- Hides the settings of a hired air unit from the public; crews open it with a screwdriver.
- Datum: the lower corner of the wall's opening, on the hinge side.
- Opening: 140.5 wide × 228 high, in a 1 mm wall. The door should lie flush.
- Directly behind the wall is the face of a control box, with a window from 2.5 to 136.5 across and 8 to 220 up. The shut door rests on this face.
- Two hinges: M4 screws 12.5 across, at heights 25, 49, 179 and 203.
- Quarter-turn latch: M10 body; its cam reaches 13 mm from its axis and must catch behind the window's far edge by about 5 mm.
- Finger cup: snaps into a 25 mm hole.
- Opens past 90°. Indoors, damp; 300 a year.

A flush door in a 1 mm wall, resting on a face directly behind it, can only be a flat plate of the wall's own thickness. A folded edge would hold it off that face. So it is plain 1 mm DC01 steel, laser cut and powder coated, with no bends.

At 138.5 × 226 mm it has 1 mm of gap all round. It laps the window's rim by 7 mm at top and bottom, 3 mm at the latch and 1.5 mm at the hinges.

The latch's position follows from its cam. With the axis 8 mm inside the window's far edge, 128.5 mm across, the 13 mm cam catches by 5 mm. I put it at mid-height, so the plate is held evenly, in a 10.4 mm hole. The cup's 25.2 mm hole sits low on the same side, far from the hinges, where a light pull opens the door. Four 4.5 mm holes take the hinge screws.

The part in CadQuery (millimetres):

```python
"""Door."""

import cadquery as cq

T = 1
DOOR_Y = (216.5, 355)
DOOR_Z = (1176, 1402)
LATCH_Y = 344
PULL_AT = (328, 1204)
LATCH_D = 10
PULL_HOLE = 25
HINGE_HOLES = 24
HINGE_Y = 216
HINGE_Z = (1212, 1366)


def mid(span):
    return (span[0] + span[1]) / 2


def length(span):
    return span[1] - span[0]


def on_door(y, z):
    """A place on the cabinet's side, measured from the middle of the door."""
    return (y - mid(DOOR_Y), z - mid(DOOR_Z))


AT_LATCH, AT_PULL = on_door(LATCH_Y, mid(DOOR_Z)), on_door(*PULL_AT)
HINGE_SCREWS = [on_door(HINGE_Y + HINGE_HOLES / 2, z + s * HINGE_HOLES / 2) for z in HINGE_Z for s in (-1, 1)]

door = (
    cq.Workplane("XY")
    .box(length(DOOR_Y), length(DOOR_Z), T, centered=(True, True, False))
    .edges("|Z")
    .fillet(1)
    .faces(">Z")
    .workplane(origin=(0, 0, 0))
    .pushPoints(HINGE_SCREWS)
    .hole(4.5)
    .pushPoints([AT_LATCH])
    .hole(LATCH_D + 0.4)
    .pushPoints([AT_PULL])
    .hole(PULL_HOLE + 0.2)
)

result = door
```
